Job: give each deck bolt of a robot's hull a solid seat, so that the deck clamps metal to metal and its foam seal is squeezed by a set amount.

Take the M8 bolt's axis as datum, with x pointing at the nearest hull wall, whose outer face is at x = 34. The hull's top flange, 2 mm thick, runs from that wall in to x = 9. The seal lies on the flange from x = 19 to 29 and must end up 4 mm thick under the deck. An M8 weld nut, 14 mm across flats with a 10.5 mm collar, goes under your part.

The bolt clamps with about 15.6 kN. When the hull twists, the deck pushes sideways with 1.2 kN. Ten bolts hold each deck, so we need 2,000 a year.

The seal's final thickness sets the lug's: it lies on top of the flange, so 4 mm plate stops the deck exactly there. Bolt head, deck, lug and nut form one steel stack, so the 15.6 kN squeeze the plate and don't bend it.

The outline is a 30 mm square with 3 mm corners. It reaches from x = -12 to +18, which laps the flange by 9 mm for the weld and ends 1 mm short of the seal. The nut's flat is 7 mm from the bolt's axis, so it hangs 2 mm clear of the flange's edge.

The 10.5 mm hole takes the nut's collar and centres it. S235 welds readily to the hull, and a plain laser-cut blank needs no bending or machining. The sideways 1.2 kN pass by friction into the lug and through its weld into the flange.

The part in CadQuery (millimetres):

```python
"""Hull lug. About its deck bolt. It laps the hull's flange, which lies at +x, and carries a weld nut underneath."""

import cadquery as cq

HULL_FLANGE = 25
GASKET_GAP = 4
DECK_BOLT_INSET = 34
HULL_LUG = 30
HULL_LUG_LAP = 9
WELD_NUT = {8: (14, 6.5, 10.5, 0.9), 12: (19, 10, 14.8, 1.4)}  # DIN 929: flats, height over all, hole for its centring collar, the collar's height

lug = (
    cq.Workplane("XY")
    .center(DECK_BOLT_INSET - HULL_FLANGE + HULL_LUG_LAP - HULL_LUG / 2, 0)
    .rect(HULL_LUG, HULL_LUG)
    .extrude(GASKET_GAP)
    .edges("|Z")
    .fillet(3)
    .cut(cq.Workplane("XY").circle(WELD_NUT[8][2] / 2).extrude(GASKET_GAP))
)

result = lug
```
